Along each side of a tracked vehicle's hull, a rail carries the edge of a raised equipment deck and closes the gap beneath it. Taking the wall's outer face and the deck's underside as datums, with x from mid-length, the wall has M5 nuts at x = ±50.5 and ±151.5 mm, 33.5 mm down, and its top edge is 15.5 mm down; a cross bar ends 10.5 mm inboard, with M3 threads at x = ±12 mm, 8.2 mm down. The inner face of the deck's lip hangs 7.5 mm inboard of the wall face, a fender's ledge lies 47.5 mm down, and end covers leave 415 mm of length. The deck presses down with up to 245 N, outdoors, and 600 rails are needed a year.

A Z-shaped fold joins the two planes in one piece: a skirt on the wall, a ledge over the wall's top and an upstand under the deck. It is 1.5 mm S235, laser cut with two bends, 414 mm long and powder coated.

The upstand's inner face meets the cross bar, and its outer face stays 1.5 mm clear of the deck's lip. The load sits 10.5 mm from the skirt's middle. Even if the deck bears on only 100 mm of the rail, the ledge sees 245 x 10.5 / 37.5 = 69 MPa.

The skirt ends 42.5 mm below the deck, clear of the fender's ledge. It has four 5.5 mm holes. The two 3.4 mm holes for the cross bar lie so close to the upper bend that folding would distort them, so they are drilled afterwards.

The part in CadQuery (millimetres):

```python
"""Side rail. y points outward from the hull's middle and z up from the ground: the wall's outer face lies at y = 124.5, and the deck's underside at z = 202.5."""

import cadquery as cq

SHEET = 1.5  # body sheet; every bend has an inside radius of one thickness
CLEAR = {3: 3.4, 4: 4.5, 5: 5.5, 6: 6.6}
HULL_Y = 126
HULL_TOP = 190
SKIRT_Z = 160
RAIL_PITCH, RAIL_SCREW_Z = 101, 169
RAIL_SCREW_X = [(k - 1.5) * RAIL_PITCH for k in range(4)]
DECK_X = 207
DECK_Y = 118.5
DECK_TOP = 204
DECK_SEAT = DECK_TOP - SHEET
COAMING_Y = DECK_Y - 2 * SHEET
WALL_SCREW_Z = 194.3
BAR_SCREW_PITCH = 24
RAIL_BAR_HOLES = [-BAR_SCREW_PITCH / 2, BAR_SCREW_PITCH / 2]


def bend(y, z):
    """Selects the long edge at a corner of the section."""
    return cq.selectors.NearestToPointSelector((0, y, z))


def drills(d, y, places, reach=2 * SHEET):
    """Cylinders along y, centred on the given x and z."""
    return cq.Workplane("XZ", origin=(0, y, 0)).pushPoints(places).circle(d / 2).extrude(reach, both=True)


rail = (
    cq.Workplane("YZ")
    .polyline(
        [
            (HULL_Y, SKIRT_Z),
            (HULL_Y, HULL_TOP),
            (COAMING_Y, HULL_TOP),
            (COAMING_Y, DECK_SEAT),
            (COAMING_Y - SHEET, DECK_SEAT),
            (COAMING_Y - SHEET, HULL_TOP - SHEET),
            (HULL_Y - SHEET, HULL_TOP - SHEET),
            (HULL_Y - SHEET, SKIRT_Z),
        ]
    )
    .close()
    .extrude(DECK_X, both=True)
    .edges(bend(HULL_Y, HULL_TOP) + bend(COAMING_Y - SHEET, HULL_TOP - SHEET))
    .fillet(2 * SHEET)
    .edges(bend(HULL_Y - SHEET, HULL_TOP - SHEET) + bend(COAMING_Y, HULL_TOP))
    .fillet(SHEET)
    .cut(drills(CLEAR[5], HULL_Y, [(x, RAIL_SCREW_Z) for x in RAIL_SCREW_X]))
    .cut(drills(CLEAR[3], COAMING_Y, [(x, WALL_SCREW_Z) for x in RAIL_BAR_HOLES]))
)

result = rail
```
